Wet gloves work the controls of a laboratory incubator, and spills must not get in at its keys or displays. This part is the outermost layer of the panel. In mm: (x from the middle, s up the panel's face).

- Plate beneath: 494 × 148, corners of radius 6, centred at (0, 84). A 0.25 adhesive layer lies between, open over keys and displays.
- Displays at (−121/170, 95) must be readable.
- Keys at (−130/−112/161/179, 70): their tips stand 0.25 below this part and travel 0.25.
- Rockers at (−207/83, 84), put in from the front: catches 28 high, bezels 27 × 31.
- Lamps at (−121/0/83, 35.5), also from the front: catches 10.8 across, bezels 12.
- Thermostat nut at (0, 85), 18.5 over its corners, tightened on the plate; a 30 mm knob covers it.
- 3.5 mm screws: (0/±212.5, 150.5), (±151.5, 16.5).
- It is wiped daily. We build 400 machines a year.

A film without openings over keys and displays keeps liquid out of both, so it has to be clear and must flex. I chose polyester, 0.15 mm thick, with a hard coat against wiping. A finger bends it 0.25 mm to reach the key and 0.25 mm more to press it. Film of twice the thickness would be eight times as stiff in bending.

It has the plate's outline and is cut flat by laser, which needs no die for 400 a year.

Only parts that pass through the panel get holes:

- Rockers: 23.1 × 28.1 mm, which lets the 28 mm catches through and stays hidden under the bezel.
- Lamps: 11.1 mm, between the 10.8 mm catches and the 12 mm bezel.
- Thermostat: 21 mm, so that its nut bears on the metal and not on the film. The knob hides this hole.
- Screws: 4.5 mm.

The part in FreeCAD (millimetres):

```python
"""Face film. Unbroken over displays and keys; a finger presses the switches through it."""

import FreeCAD as App
import Part
from FreeCAD import Vector


def grid(xs, ys):
    return [(x, y) for y in ys for x in xs]


def both(v):
    return -v, v


PLATE_SIZE = (494, 148)
PLATE_MID = 84
FILM_T = 0.15
PANEL_SCREWS = grid((-212.5, 0, 212.5), [150.5]) + grid(both(151.5), [16.5])
ROCKERS = [(-207, 84), (83, 84)]
ROCKER_HOLE = (22, 27)
LAMPS, LAMP_HOLE = grid((-121, 0, 83), [35.5]), 10
KNOB_AT = (0, 85)
KNOB_SKIRT = (21, 5)


def centred_box(width, height, x, y, z, thickness):
    return Part.makeBox(width, height, thickness, Vector(x - width / 2, y - height / 2, z))


def panel(ease, knob_hole, thickness):
    plate = centred_box(*PLATE_SIZE, 0, PLATE_MID, 0, thickness)
    corners = [e for e in plate.Edges if e.BoundBox.ZLength > thickness / 2]
    plate = plate.makeFillet(6, corners)

    # Cutters stand 1 mm proud of both faces
    holes = []
    for x, y in ROCKERS:
        holes.append(centred_box(ROCKER_HOLE[0] + ease, ROCKER_HOLE[1] + ease, x, y, -1, thickness + 2))
    for places, d in (PANEL_SCREWS, 4.5), (LAMPS, LAMP_HOLE + ease), ([KNOB_AT], knob_hole):
        for x, y in places:
            holes.append(Part.makeCylinder(d / 2, thickness + 2, Vector(x, y, -1)))
    return plate.cut(holes)


film = panel(1.1, KNOB_SKIRT[0], FILM_T)

result = film
Part.show(result)
```
